- Pushes the piston of a sealant gun through 207 mm and is drawn back by hand.
- Run home, its front end is 221 mm ahead of the frame's flange, and the knob's front face is 67 mm behind it.
- Two guides with 8.2 mm bores carry it. Two hardened plates with 8.2 mm holes grip it anywhere along its length.
- Front: a push plate with a 5.3 mm hole bears on the end face. An M5 screw holds it and reaches 7.5 mm into the rod.
- Rear: the knob has a socket 8.2 mm across and 5.5 mm deep, then a 2.5 mm floor with a 5.5 mm hole, then an M5 nut 6.2 mm high.
- Thrust: up to 1,950 N. One plate holds this load 16 mm off the axis and so bends the rod.
- The longest free column is 207 mm.
- It is threaded through the plates from the rear on assembly.
- Wet sites; 50,000 a year.

Bending settles the rod, not buckling. At 8 mm the holding plate causes 1,950 × 16 / 50.3 = 620 MPa, and the thrust adds 39 MPa. A 7 mm rod would see 977 MPa. As a column the 8 mm rod holds more than 9 kN.

So it is 42CrMo4 bright bar, toughened to 30 HRC, which yields at about 750 MPa. It stays softer than the plates, so they can bite. It is sawn to length, worked at both ends and zinc-plated.

From the front face to the knob's shoulder it measures 294 mm: 221 + 67 mm, plus the socket's depth. The front end is tapped M5, 10 mm deep, for the 7.5 mm the screw needs. A 1 mm cone round that end finds the plates' holes on assembly.

The rear end steps down to an M5 stud 10 mm long. Floor and nut take 8.7 mm of it. The shoulder beside it bears on the knob's floor.

The part in OpenSCAD (millimetres):

```openscad
// Rod. The origin is the front end, which bears on the push plate.

$fn = 96;

ROD_D = 8;
ROD_CHAMFER = 0.6;
ROD_L = 294;
FRONT_THREAD = 5;  // M5 in the front end
FRONT_PITCH = 0.8;
FRONT_TAP = 10;
FRONT_DRILL = 13;
ROD_LEAD = 1;
REAR_THREAD = 5;
REAR_L = 10;

r = ROD_D / 2;
front = FRONT_THREAD / 2;
rear = REAR_THREAD / 2;
c = ROD_CHAMFER;
end = ROD_L + REAR_L;
drill = front - FRONT_PITCH / 2;

hole = [
    [0, FRONT_DRILL + drill / tan(70)],
    [drill, FRONT_DRILL],
    [drill, FRONT_TAP],
    [front, FRONT_TAP],
    [front, 0],
];
outside = [
    [r - ROD_LEAD * tan(20), 0],
    [r, ROD_LEAD],
    [r, ROD_L - c / 2],
    [r - c / 2, ROD_L],
    [rear, ROD_L],
    [rear, end - c],
    [rear - c, end],
    [0, end],
];

rotate_extrude()
    polygon(concat(hole, outside));
```
